- Closes the upper or lower end of the earthed dead front behind a panelboard's door; one design for both ends.
- Datum: the seam line where the next plate ends, and the front plane of the two side rails. "Out" means away from that plate.
- Each rail has an M5 thread 125.5 from the centre line, 12.7 out. The rails are 234 apart and end 25.4 out.
- The door frame's flange ends 10.5 in front of the rails, 16 out at one end of the panel and 22 at the other. A 12 mm finger mustn't get under it, even when a hand pushes the plate with 50 N.
- Cover at least 45 out. Wires run behind the plate and round its outer edge.
- Room: 301 between the rails' side flanges; 29 forward, beyond the door frame's flange.
- 6,000 a year, with no dedicated tool.

The finger gap decides this part. Steel of 1.5 lies on the rails, which leaves 10.5 - 1.5 = 9 under the door frame. The plate spans 234 between the rails, and half of it overhangs their ends.

Left flat, it would bend under 50 N, as a beam between the rails, by 50 × 234³ / (48 × 210,000 × 14.2) = 4.5 mm. The gap would open to 13.5 and let a finger in. So the outer edge is folded forward into a lip that stands 13 from the plate's back. It makes the section over 50 times as stiff, and the bend falls below 1 mm. The lip also turns the cut edge away and offers the wires a rounded bend.

The plate is 262 wide and reaches 50.8 out. It starts 0.3 from the seam line, as its neighbour does. Laser and brake make it without a tool of its own. Paint is masked off under the screws for earthing. Turned half round, it fits the other end.

The part in CadQuery (millimetres):

```python
"""End plate."""

import cadquery as cq

SHEET = 1.5
PITCH = 25.4
DEAD_W = 262
END_PLATE_L = 2 * PITCH
END_LIP = 13
SEAM = 0.6
PLATE_SCREW_X = 125.5
PLATE_HOLE = 5.5
BEND_R = 2 * SHEET  # outer radius of the bend

plate = (
    cq.Workplane("YZ")
    .moveTo(SEAM / 2, 0)
    .lineTo(END_PLATE_L - BEND_R, 0)
    .tangentArcPoint((BEND_R, BEND_R))
    .lineTo(END_PLATE_L, END_LIP)
    .lineTo(END_PLATE_L - SHEET, END_LIP)
    .lineTo(END_PLATE_L - SHEET, BEND_R)
    .tangentArcPoint((SHEET - BEND_R, SHEET - BEND_R))
    .lineTo(SEAM / 2, SHEET)
    .close()
    .extrude(DEAD_W / 2, both=True)
)

screw_holes = (
    cq.Workplane("XY")
    .pushPoints([(PLATE_SCREW_X, PITCH / 2), (-PLATE_SCREW_X, PITCH / 2)])
    .circle(PLATE_HOLE / 2)
    .extrude(END_LIP, both=True)
)

result = plate.cut(screw_holes)
```
